A light beam along the side of a warehouse vehicle detects totes that still bridge vehicle and rack. Its sensor, an M12 x 1 barrel of 25 g with a locknut, needs a holder on the front face of a rear post. That face is 40 mm wide, with an 8 mm slot for M6 nuts down its middle. Taking the slot as datum, the beam runs 43 mm outboard and square to the face, and racks may stand from 65 mm outboard. The height is set on site, and the beam must stay straight over 1.6 m. With four beams to a vehicle, 80 holders are made a year.

The beam is square to the post's face, so a flat tab lying on that face already points the sensor the right way. No bend can spoil the angle. If the tab turns on its single M6 screw, the beam moves up or down but keeps its direction, so one screw is enough.

The tab is laser-cut from 3.04 mm S235, 71 x 24 mm, and zinc plated. The holes are 43 mm apart. The outer end stops 57 mm from the slot, short of the racks.

The sensor's hole is tapped M12 x 1. Three turns of thread hold the barrel while its depth is set, and the locknut then clamps it. At least 6 mm of metal remains round the hole.

The model, in FreeCAD:

```python
"""Gap tab."""

import FreeCAD as App
import Part
from FreeCAD import Vector

T_PLATE = 3.04
CLEAR = {3: 3.4, 4: 4.5, 5: 5.5, 6: 6.6, 8: 9, 10: 10.5, 12: 13.5}  # clearance holes, by thread
HALF = 398  # centreline to the inside of the skins and the outside of the posts
BAR = 40
POST_X = HALF - BAR / 2
GAP_X = 421
reach = GAP_X - POST_X

tab = Part.makeBox(reach + 28, 24, T_PLATE, Vector(-14, -12, 0))
corners = [e for e in tab.Edges if abs(e.BoundBox.ZLength - T_PLATE) < 0.01]
tab = tab.makeFillet(5, corners)
tab = tab.cut(Part.makeCylinder(CLEAR[6] / 2, T_PLATE + 2, Vector(0, 0, -1)))
tab = tab.cut(Part.makeCylinder(12 / 2, T_PLATE + 2, Vector(reach, 0, -1)))  # M12 x 1

result = tab
Part.show(result)
```
